When a fitter hangs a robot arm on its lift carriage, this pin sets the arm's position before four M5 screws clamp it. From the face where the two meet, the carriage offers a 6 mm reamed hole, 11 mm deep, in an aluminium lip only 10 mm wide, and the arm has a 6 mm hole right through its plate. If the screws slip in a collision the pin may see 1460 N sideways, along the lip; it works in clean air, and 400 are needed a year.

The lip leaves 2 mm of aluminium on each side of the hole. A press fit would strain that wall, so the pin is turned to 5.98 mm and held with retaining compound in the 0.02 mm of play.

It sits 10 mm deep, with a short lead-in at that end, which leaves 1 mm below for air and spare compound. Outside it stands 9 mm proud: 5 mm of full diameter to locate the arm, then a 4 mm cone down to 1.6 mm, so that a heavy arm finds it without exact aim.

In the collision case 1460 N over 28 mm² is 52 MPa in shear, which stainless 303 carries unhardened. It also turns freely and needs no plating. One diameter from end to end lets nose and shank be cut from the bar in one holding.

The model, in build123d:

```python
"""Locating pin. A slip fit with retaining compound: the lip round it is too thin for a press fit."""

from build123d import *

PIN_D = 6
PIN_IN = 10
PIN_OUT = 9


def outline(points, plane=Plane.XY, radius=0):
    with BuildSketch(plane, mode=Mode.PRIVATE) as sketch:
        with BuildLine():
            Polyline(points, close=True)
        make_face()
        if radius:
            fillet(sketch.vertices(), radius)
    return sketch.sketch


def turn(profile, mode=Mode.ADD):
    """Revolves points (r, z) about z."""
    revolve(outline(profile, Plane.XZ), Axis.Z, mode=mode)


with BuildPart() as part:
    r = PIN_D / 2 - 0.01
    turn([(0, -PIN_IN), (r - 0.3, -PIN_IN), (r, 1 - PIN_IN), (r, PIN_OUT - 4), (0.8, PIN_OUT), (0, PIN_OUT)])

result = part.part
```
